- Purpose: a prop between a wrench's lever and its toothed bar; it also clicks over the teeth as the jaw closes.
- Datum: axis of its rivet, 6.85 mm in diameter. The nose points rearward and up.
- Rack: 7 mm thick, crests 7.5 to 7.9 mm above, pitch 3.15 mm, depth 1.5 mm, roots R0.5. Steep 75° flanks face forward; the others lie at 40°. The tooth to meet is about 18 mm rearward.
- Jaw recess: floor 5.7 mm below at the closest.
- Release: a 40° ramp, from 6.6 mm forward and 1.7 mm below to 1.8 mm forward and 5.7 mm below, must tip the pawl 10.5°.
- Spring: a 1.4 mm cross wire pushes up about 11 mm rearward, 2.3 mm below. Its push must also urge the pawl forward.
- Thrust: 5 kN along the rack.
- Oiled now and then, in damp.
- 10,000 a year.

Thrust is the hard part: 5 kN has to pass through a tooth 1.5 mm deep. The pawl is therefore as thick as the rack, 7 mm, and its nose has a flat face at 75° that beds on the steep flank over about 1 mm. That is at least 710 MPa, so the pawl is hardened 42CrMo4. The flank's push passes about 3 mm from the rivet, on the side that turns the tip deeper in.

The eye has a radius of 5.5 mm. That leaves 2 mm of wall round a 7 mm hole and just clears the recess floor. The wall is thin, but the rivet presses toward the nose, where there is far more metal.

The heel's underside lies flat on the ramp when the pawl is tipped 10.5°. The belly slopes where the spring wire slides, so the wire pushes forward as well as up.

The outline is fine blanked. The nose is broached from the reamed hole, because that distance sets the mesh. Blackening gives modest rust protection and relies on oil.

The model, in CadQuery:

```python
"""Pawl."""

from math import radians, tan
import cadquery as cq

BAR_T = 7
STEEP_FLANK = 75
RIVET_HOLE = 7
PAWL_T = BAR_T  # bears on the whole width of a tooth
TIP, TIP_R, NECK_R, BLANK_R = (17.85, 9.45), 0.55, 3.5, 1.5
FACE_H, NOSE_L, NOSE_H = 2.5, 3.2, 2.9
PAWL_NOSE = ((19, -0.1, BLANK_R), (TIP[0] + FACE_H / tan(radians(STEEP_FLANK)), TIP[1] - FACE_H, NECK_R), (*TIP, TIP_R),
             (TIP[0] - NOSE_L, TIP[1] - NOSE_H, NECK_R))
EYE_WALL = 2  # least metal round the rivet
HUB_R, BELLY_R = RIVET_HOLE / 2 + EYE_WALL, 12
HEEL = ((-3.4, HUB_R, HUB_R), (-7.8, -2, BLANK_R), (-1.1, -5.8, HUB_R))  # released, the underside lies level over the jaw's floor
BELLY = ((7.7, -4.2, BELLY_R), (13.8, 1.2, BLANK_R), (15.5, -1.1, BLANK_R))  # the spring slides on its slope


def profile(*corners):
    """The face inside an outline."""
    points = [corner[:2] for corner in corners]
    sketch = cq.Sketch().polygon([*points, points[0]])
    for x, y, radius in corners:
        sketch = sketch.reset().vertices(cq.selectors.NearestToPointSelector((x, y, 0))).fillet(radius)
    return sketch.reset()


pawl = (
    cq.Workplane("XY")
    .workplane(offset=-PAWL_T / 2)
    .placeSketch(profile(*HEEL, *BELLY, *PAWL_NOSE).circle(RIVET_HOLE / 2, mode="s"))
    .extrude(PAWL_T)
)

result = pawl
```
